In a drone's sphere dropper this lever presses each 32 mm sphere on a fixed needle, then pulls it off again.

Datum: pivot axis, on the lower deck; mm.
- Pivot pin 6 across; its collar carries the lever at z = 3.9. The upper deck is at z = 40.
- Sphere centre at (0,-50), z = 19.4, at rest. The lever swings 10° toward -x, where a 1.7 mm needle points at the sphere; its point is at x = -18.5.
- A nut at (8.6,-98), z = 13.5, pulls toward -x with up to 80 N. It is 12 across and 10 high, with 6 mm trunnions, 4 long; its screw lies along x.
- A sliding hatch passes below z = 3.4 and, except round the pivot, above z = 36.6. The web that joins its two blades slides along y beside the pocket, from x = 22 outward.
- A 5 mm stop pin stands at (7.1,-81.7) and reaches into the upper deck.
- A 4 × 2 magnet faces up at (13,-90), z = 36.
- A 5 mm optical sensor must see the sphere.
- Five a year.

At 80 N the sphere is pressed with 80 × 98 / 50 = 157 N, and the lever bends most beside it: 80 × 48 = 3,840 N mm. The section there is only the two walls of the pocket, 38 mm apart between centres, so each carries about 100 N. I make them 4 mm thick and 28 mm high.

PETG is printed flat, with the layers along the arm. The body fills z = 4 to 32, and only bosses for pivot, magnet and stop pin rise to 36, under the hatch. A thinner 9 mm boss goes on to z = 39.6 and stops the lever from lifting.

The round pocket is 34 mm wide. It centres the sphere and, on the way back, the wall on the needle's side strips it off; the needle passes through that wall by a 4 mm high window. The tail is a fork with slots 6.4 mm wide, in which the nut can turn and slide. A stepped hole in the pocket's wall holds the sensor.

CAD program (build123d, mm):

```python
"""Pierce lever. Swings about z. Its pocket is the chamber: it presses the sphere on the needle and strips it off again."""

import math
from build123d import *

PLAY = 0.2
LEAD_IN = 0.5  # chamfer at the lower mouth of the pivot's bore
SPHERE_D = 32
ROOM_H = 40
CHAMBER_X = 60
SENSOR_D, SENSOR_L, MAGNET_D, MAGNET_T, GLUE_PLAY = 5, 3, 4, 2, 0.1
LEVER_HOME = (73, -40)
LEVER_MAGNET_Z = 36
EYE_ANGLE, EYE_R = 135, 18
AXIS_H = 13.5
NUT_D = 12
NUT_H = 10
TRUNNION_D = 6
PIERCE_AT = (18, -48)
BLADE_T = 3.2
SPHERE_Z = PLAY + BLADE_T + SPHERE_D / 2
PIVOT_Y = 50
PIVOT_D = 6
LEVER_SWING, LEVER_Z, LEVER_H, LEVER_W, TAIL_W, BOSS_D, BOSS_TOP_D = 10, 4, 28, 14, 20, 14, 9
POCKET_D, POCKET_OD, LEVER_BLEND, STOP_BOSS_D = 34, 42, 25, 11
TAIL_Y = PIVOT_Y - PIERCE_AT[1]
TAIL_X = TAIL_Y * math.tan(math.radians(LEVER_SWING / 2))
STOP_R = 82
STOP_PIN_D = 5
STOP_PIN_Z = 7.6
STOP_AT = (STOP_R * math.sin(math.radians(LEVER_SWING / 2)), -STOP_R * math.cos(math.radians(LEVER_SWING / 2)))
BOTTOM = (Align.CENTER, Align.CENTER, Align.MIN)
CUT = Mode.SUBTRACT


def sin(degrees):
    return math.sin(math.radians(degrees))


def cos(degrees):
    return math.cos(math.radians(degrees))


def polar(angle, radius):
    return radius * cos(angle), radius * sin(angle)


def span(u, v, mode=Mode.ADD, radius=0):
    """In the open sketch, the rectangle from u[0] to u[1] and from v[0] to v[1]."""
    with Locations((sum(u) / 2, sum(v) / 2)):
        if radius:
            RectangleRounded(abs(u[1] - u[0]), abs(v[1] - v[0]), radius, mode=mode)
        else:
            Rectangle(abs(u[1] - u[0]), abs(v[1] - v[0]), mode=mode)


def circles(points, d, mode=CUT):
    """In the open sketch, a circle at each point."""
    with Locations(*points):
        Circle(d / 2, mode=mode)


def block(x, y, z, mode=Mode.ADD):
    """On the open part, the box between three pairs of coordinates."""
    with Locations((sum(x) / 2, sum(y) / 2, sum(z) / 2)):
        Box(abs(x[1] - x[0]), abs(y[1] - y[0]), abs(z[1] - z[0]), mode=mode)


def bore(at, along, d, depth):
    """In the open part, a round hole."""
    with Locations(Plane(at, z_dir=along)):
        Cylinder(d / 2, depth, align=BOTTOM, mode=CUT)


def lead_in(at, along, d, size=LEAD_IN):
    """In the open part, the chamfer at the mouth of a round hole."""
    with Locations(Plane(at, z_dir=along)):
        Cone(d / 2 + size, d / 2 - size, 2 * size, align=BOTTOM, mode=CUT)


EYE_WAY = Vector(*polar(EYE_ANGLE, 1), 0)

tail = Plane.XY.rotated((0, 0, LEVER_SWING / 2))
reach, magnet = math.hypot(TAIL_X, TAIL_Y), (LEVER_HOME[0] - CHAMBER_X, LEVER_HOME[1] - PIVOT_Y)
with BuildPart() as lever:
    with BuildSketch(Plane.XY.offset(LEVER_Z)) as plan:
        span((-LEVER_W / 2, LEVER_W / 2), (-PIVOT_Y, 0))
        circles([(0, -PIVOT_Y)], POCKET_OD, Mode.ADD)
        with Locations(tail.location):
            span((-TAIL_W / 2, TAIL_W / 2), (-reach - 7, -PIVOT_Y), radius=2)
        fillet([v for v in plan.vertices() if abs(math.hypot(v.X, v.Y + PIVOT_Y) - POCKET_OD / 2) < 0.01 and abs(v.Y + PIVOT_Y) > 1], LEVER_BLEND)
        circles([(0, -PIVOT_Y)], POCKET_D)
    extrude(amount=LEVER_H)
    with Locations((0, 0, LEVER_Z)):
        Cylinder(BOSS_D / 2, LEVER_MAGNET_Z - LEVER_Z, align=BOTTOM)
        Cylinder(BOSS_TOP_D / 2, ROOM_H - LEVER_Z - 2 * PLAY, align=BOTTOM)
    for spot, d in ((magnet, MAGNET_D + 3), (STOP_AT, STOP_BOSS_D)):
        with Locations((*spot, LEVER_Z)):
            Cylinder(d / 2, LEVER_MAGNET_Z - LEVER_Z, align=BOTTOM)
    bore((*magnet, LEVER_MAGNET_Z), (0, 0, -1), MAGNET_D + GLUE_PLAY, MAGNET_T)
    bore((0, -PIVOT_Y, SPHERE_Z), EYE_WAY, SENSOR_D - 1.5, EYE_R)
    bore(Vector(0, -PIVOT_Y, SPHERE_Z) + EYE_WAY * EYE_R, EYE_WAY, SENSOR_D + GLUE_PLAY, 2 * SENSOR_L)
    lead_in((0, 0, LEVER_Z), (0, 0, 1), PIVOT_D + 2 * PLAY)
    bore((0, 0, 0), (0, 0, 1), PIVOT_D + 2 * PLAY, ROOM_H)
    bore((*STOP_AT, STOP_PIN_Z), (0, 0, 1), STOP_PIN_D + PLAY, ROOM_H)
    block((-POCKET_OD, 0), (-PIVOT_Y - 6.5, -PIVOT_Y + 2), (SPHERE_Z - 2, SPHERE_Z + 2), CUT)  # the needle's window
    with BuildSketch(tail.offset(AXIS_H - NUT_H / 2 - PLAY)):
        span((-TAIL_W, TAIL_W), (-reach - 10, -reach + NUT_D / 2 + 1.5))
    extrude(amount=NUT_H + 5 * PLAY, mode=CUT)  # the upper face is printed on support, and stays clear of the nut
    with BuildSketch(tail):
        with Locations((0, -reach - 4)):
            SlotCenterToCenter(10, TRUNNION_D + 2 * PLAY, rotation=90)
    extrude(amount=ROOM_H, mode=CUT)

result = lever.part
```
